- What it does: a gloved, wet hand turns it to feed a pipe cutter's wheel, and pushes it to close the tool.
- Torque up to 3 N·m; push up to 50 N.
- Datum: the shoulder (9.9 mm across) of the screw that carries it. Behind the shoulder the screw has a knurled seat 18.5 mm long, turned to 8.03 mm, with crests raised some 0.3 mm.
- The end of the tool's slide, 18 x 15 mm, stands 1.5 mm ahead of the shoulder and must not be touched.
- Room: 50 mm across, 40 mm behind the shoulder.
- It rides on a sprung slide, so it should be light.
- 4,000 a year.

At 42 mm across, 3 N·m takes 143 N at the rim, which a hand can give. Grip for a wet glove comes from twelve rounded ribs, 0.9 mm proud of a 40 mm body.

Those ribs and a hollow, light body cost nothing extra in a pressure die casting, so the knob is aluminium A380. The parting lies on a 2.5 mm band round the middle. From there the outside tapers by 1.5° and the hollows by 3°, so both die halves draw off.

A 2.5 mm web in the middle joins rim and hub. On the front side six spokes, 1.6 mm thick, brace the hub, while the rear side is an open hollow.

The hub is 12 mm across at its end and reaches 3.5 mm beyond the body. It seats on the screw's shoulder and keeps the body 5 mm from the slide. Its 8 mm bore is drilled after casting, because the press fit on the knurl needs a truer hole than the die gives.

The model, in FreeCAD:

```python
"""Knob. z = 0 is the parting plane; the screw's shoulder lies at z = 17.5, with the slide beyond it."""

import math
import FreeCAD as App
import Part
from FreeCAD import Vector


def tan(degrees):
    return math.tan(math.radians(degrees))


KNOB_L = 28
KNOB_D = 42
KNOB_BODY_D = 40
KNOB_MOUTH_D = 36
BAND_W, FLUTES, FLUTE_D, OUTER_DRAFT, INNER_DRAFT = 2.5, 12, 5, 1.5, 3
WEB_T, KNOB_HUB_D, KNOB_HUB_L, KNOB_BORE = 2.5, 12, 17.5, 8
SPOKES, SPOKE_T = 6, 1.6

O = Vector(0, 0, 0)
X = Vector(1, 0, 0)
Z = Vector(0, 0, 1)

POCKET_L = (KNOB_L - WEB_T) / 2


def polar(radius, degrees):
    a = math.radians(degrees)
    return Vector(radius * math.cos(a), radius * math.sin(a), 0)


def fillet_top(shape, height, radius):
    edges = [e for e in shape.Edges if e.BoundBox.ZMin > height - 0.1]
    return shape.makeFillet(radius, edges)


def knob_hollow(pocket):
    """A drafted pocket that rises from the face toward the knob's web."""
    return fillet_top(pocket, POCKET_L, 0.8).translated(Vector(0, 0, -KNOB_L / 2))


def knob_sector():
    """A drafted pocket between two spokes, its corners rounded about fixed upright axes."""
    corner_r = 2
    pitch = 360 / SPOKES
    r_in = KNOB_HUB_D / 2 + 1 + corner_r
    r_out = KNOB_MOUTH_D / 2 - corner_r
    offset = SPOKE_T / 2 + corner_r
    a_in = math.degrees(math.asin(offset / r_in))
    a_out = math.degrees(math.asin(offset / r_out))

    # corner axes
    p_in, p_out = polar(r_in, a_in), polar(r_out, a_out)
    q_in, q_out = polar(r_in, pitch - a_in), polar(r_out, pitch - a_out)

    core = Part.Face(Part.Wire([
        Part.LineSegment(p_in, p_out).toShape(),
        Part.Arc(p_out, polar(r_out, pitch / 2), q_out).toShape(),
        Part.LineSegment(q_out, q_in).toShape(),
        Part.Arc(q_in, polar(r_in, pitch / 2), p_in).toShape(),
    ])).extrude(Vector(0, 0, POCKET_L))

    # section from a corner axis out to the drafted wall
    section = Part.Face(Part.makePolygon([
        O,
        Vector(corner_r, 0, 0),
        Vector(corner_r - POCKET_L * tan(INNER_DRAFT), 0, POCKET_L),
        Vector(0, 0, POCKET_L),
        O,
    ]))
    to_hub = section.rotated(O, Z, 180 + a_in).translated(p_in)
    to_rim = section.rotated(O, Z, a_out).translated(p_out)
    to_spoke = section.rotated(O, Z, -90)

    side = [
        to_hub.revolve(p_in, Z, 90 - a_in),
        to_spoke.translated(p_in).extrude(p_out - p_in),
        to_spoke.translated(p_out).revolve(p_out, Z, 90 + a_out),
    ]
    other_side = [s.mirror(O, polar(1, pitch / 2 + 90)) for s in side]
    ends = [
        to_hub.revolve(O, Z, pitch - 2 * a_in),
        to_rim.revolve(O, Z, pitch - 2 * a_out),
    ]
    return core.multiFuse(side + other_side + ends).removeSplitter()


def knob_casting():
    """Its hub points to +Z; the band lies on the parting plane."""
    half = KNOB_L / 2
    mouth = Part.makeCone(
        KNOB_MOUTH_D / 2, KNOB_MOUTH_D / 2 - POCKET_L * tan(INNER_DRAFT), POCKET_L
    )
    sector = knob_hollow(knob_sector()).rotated(O, X, 180)
    sectors = [sector.rotated(O, Z, i * 360 / SPOKES) for i in range(SPOKES)]  # between the spokes

    body = Part.makeCone(KNOB_BODY_D / 2, KNOB_BODY_D / 2 - half * tan(OUTER_DRAFT), half)
    flutes = [
        Part.makeCone(
            FLUTE_D / 2,
            FLUTE_D / 2 - half * tan(OUTER_DRAFT),
            half - 1,
            polar((KNOB_D - FLUTE_D) / 2 - 0.1, i * 360 / FLUTES),
        )
        for i in range(FLUTES)
    ]
    band = Part.makeCylinder(KNOB_D / 2, BAND_W / 2)
    hub = Part.makeCone(KNOB_HUB_D / 2 + 0.5, KNOB_HUB_D / 2, KNOB_HUB_L)

    upper = fillet_top(body, half, 0.6).multiFuse(flutes + [band]).removeSplitter()
    casting = upper.fuse(upper.mirror(O, Z)).removeSplitter()
    casting = casting.cut(knob_hollow(mouth))
    for pocket in sectors:
        casting = casting.cut(pocket)
    return casting.fuse(hub).removeSplitter()


bore = Part.makeCylinder(KNOB_BORE / 2, 2 * KNOB_L, Vector(0, 0, -KNOB_L))
result = knob_casting().cut(bore)
Part.show(result)
```
